- Holds the turning bell of a direct-drive propeller motor in its bearings. Torque passes from bell to propeller without it.
- Datum: outer face of the first bearing, measured toward the propeller.
- Two bearings, 12 x 28 x 8 mm, at 0 to 8 and 22 to 30 mm, with a loose spacer of 12.1 mm bore between them.
- The bell's hub has a 12.02 mm bore from 30 to 41 mm, then a floor with a hole for an M6 screw from the propeller side. The screw must draw hub, bearings and spacer into one stack.
- Thrust up to 260 N, either way along the axis; up to 3,900 rpm.
- Only 3 mm is free beyond the first bearing. That side can be reached until the motor is mounted.
- Wet air.
- 960 a year.

One screw should clamp everything, so the shaft needs something to clamp against: a head 16 mm across and 2 mm thick, which bears on the first inner ring and stays within the 3 mm. The other end stops at 40.5 mm, half a millimetre short of the hub's floor, so the screw squeezes the stack and never bottoms on the shaft.

Something has to hold the shaft during tightening. A 5 mm hexagon socket, 4 mm deep, is broached in the head, and solid metal remains between it and the M6 thread.

The seats are ground to 12.005 mm, a k5 fit. Between the bearings the shaft drops to 11.8 mm, so there is less to grind to size. A small relief under the head lets the first ring sit flat.

I turn it from 420 stainless, which resists damp and hardens to 50 HRC, then grind it.

CAD program (CadQuery, mm):

```python
"""Motor shaft. z points to the propeller, and the outer face of the first bearing lies at z = 38."""

from math import cos, radians, tan
import cadquery as cq

RUN_GAP = 0.05
PITCH = {3: 0.5, 4: 0.7, 5: 0.8, 6: 1, 8: 1.25, 16: 1}
BEARING = (12, 28, 8)  # 6001, clearance C3
BEARING_Z = (38, 60)
SHAFT_D = BEARING[0] + 0.005  # k5
SHAFT_TOP = 78.5
SHAFT_THREAD = 12
SHAFT_HEAD_D, SHAFT_HEAD_T, SHAFT_LEAD, SHAFT_RELIEF = 16, 2, 0.6, 0.5
SHAFT_WAIST, SHAFT_KEY, SHAFT_KEY_DEPTH = 11.8, 5, 4  # a hexagon key holds the shaft while its screw is tightened
SPACER_Z = BEARING_Z[0] + BEARING[2]


def blind_thread(d, depth):
    """The room of a tapped hole from z = 0 down, with the drill's run-out under it."""
    core, drilled = (d - PITCH[d]) / 2, depth + 2 * PITCH[d]
    return (
        cq.Workplane("XZ")
        .polyline([(0, 0), (d / 2, 0), (d / 2, -depth), (core, -depth), (core, -drilled), (0, -drilled - core * tan(radians(20)))])
        .close()
        .revolve(360, (0, 0, 0), (0, 1, 0))
    )


WAIST_Z = (SPACER_Z + 1, BEARING_Z[1] - 1)


def make_motor_shaft():
    r, foot, head, under = SHAFT_D / 2, BEARING_Z[0], SHAFT_HEAD_D / 2, BEARING_Z[0] - SHAFT_HEAD_T
    shaft = (
        cq.Workplane("XZ")
        .moveTo(0, under)
        .lineTo(head - 0.3, under)
        .lineTo(head, under + 0.3)
        .lineTo(head, foot)
        .lineTo(r, foot)
        .threePointArc((r - SHAFT_RELIEF, foot + SHAFT_RELIEF), (r, foot + 2 * SHAFT_RELIEF))
        .lineTo(r, SHAFT_TOP - SHAFT_LEAD)
        .lineTo(r - SHAFT_LEAD, SHAFT_TOP)
        .lineTo(0, SHAFT_TOP)
        .close()
        .revolve(360, (0, 0, 0), (0, 1, 0))
    )
    waist = (
        cq.Workplane("XY", origin=(0, 0, WAIST_Z[0]))
        .circle(SHAFT_HEAD_D / 2)
        .circle(SHAFT_WAIST / 2)
        .extrude(WAIST_Z[1] - WAIST_Z[0])
    )
    bottom = cq.Workplane("XY", origin=(0, 0, under))
    key_drill = bottom.circle(SHAFT_KEY / 2).extrude(SHAFT_KEY_DEPTH + 1.5)
    key = hexagon(SHAFT_KEY + RUN_GAP, SHAFT_KEY_DEPTH, under + SHAFT_KEY_DEPTH)
    return (
        shaft
        .cut(blind_thread(6, SHAFT_THREAD).translate((0, 0, SHAFT_TOP)))
        .cut(waist)
        .cut(key_drill)
        .cut(key)
    )


def hexagon(across, height, top):
    return cq.Workplane("XY", origin=(0, 0, top)).polygon(6, across / cos(radians(30))).extrude(-height)


result = make_motor_shaft()
```
